- Presses the roots of eight thin film fingers onto a gripper's floor, and keeps moisture and neighbouring voltages away from their contacts.
- Radii are measured square to each finger's edge of an octagon, from the tool axis.
- The gap between films and case is 1.4 mm. Beyond radius 28 the floor falls away in a 4 mm round.
- Inside radius 18.5 the case comes down to the floor.
- Each finger has two 2.4 mm pegs at radius 22, 2.6 mm either side of its centre line, and two spring contacts at radius 25.7, 6 mm either side. The contacts come through 2.6 mm holes in the case.
- Contacts carry up to 2 kV, of both polarities.
- Comes off whenever films are changed. 50 a year, used indoors and wiped damp.

Sixteen live contacts need sealing from each other in a 1.4 mm gap, over films that are themselves thin and uneven. A soft sheet does that in one piece: closed-cell silicone sponge, which takes up no water and springs back after each film change.

It is 2 mm thick when free, so the gap squeezes it by 30%. Each contact passes through its own 2.6 mm hole, and the squeezed foam round it forms a closed cell.

The pad is an octagonal ring. Its inner edge at 19 mm clears the case's land by 0.5 mm. Its outer edge is at 30 mm: the floor has dropped 0.54 mm there, so the gap is 1.94 mm and the foam still just touches. That leaves 3 mm of foam outside each contact hole.

The peg holes match the pegs at 2.4 mm, so the pad hangs in place while the films go on. Laser cutting makes all 32 holes without a die.

CAD program (build123d, mm):

```python
"""Clamp pad. Closed-cell foam over all eight tails, which seals each contact in a cell of its own."""

from build123d import *

FINGERS = 8
SECTOR = 360 / FINGERS
FACETS = [SECTOR / 2 + SECTOR * k for k in range(FINGERS)]
TAIL_R = 19
PEGS = [(22, -2.6), (22, 2.6)]
PEG_D = 2.4
TERMINALS = [(25.7, -6), (25.7, 6)]
PAD_R, PAD_T, CONTACT_HOLE = 30, 2, 2.6
CUT = Mode.SUBTRACT
PEG_SPOTS, CONTACT_SPOTS = ([Vector(spot).rotate(Axis.Z, angle) for angle in FACETS for spot in spots] for spots in (PEGS, TERMINALS))

with BuildPart() as part:
    with BuildSketch():
        RegularPolygon(PAD_R, FINGERS, major_radius=False)
        RegularPolygon(TAIL_R, FINGERS, major_radius=False, mode=CUT)
        with Locations(*PEG_SPOTS):
            Circle(PEG_D / 2, mode=CUT)
        with Locations(*CONTACT_SPOTS):
            Circle(CONTACT_HOLE / 2, mode=CUT)
    extrude(amount=PAD_T)

result = part.part
```
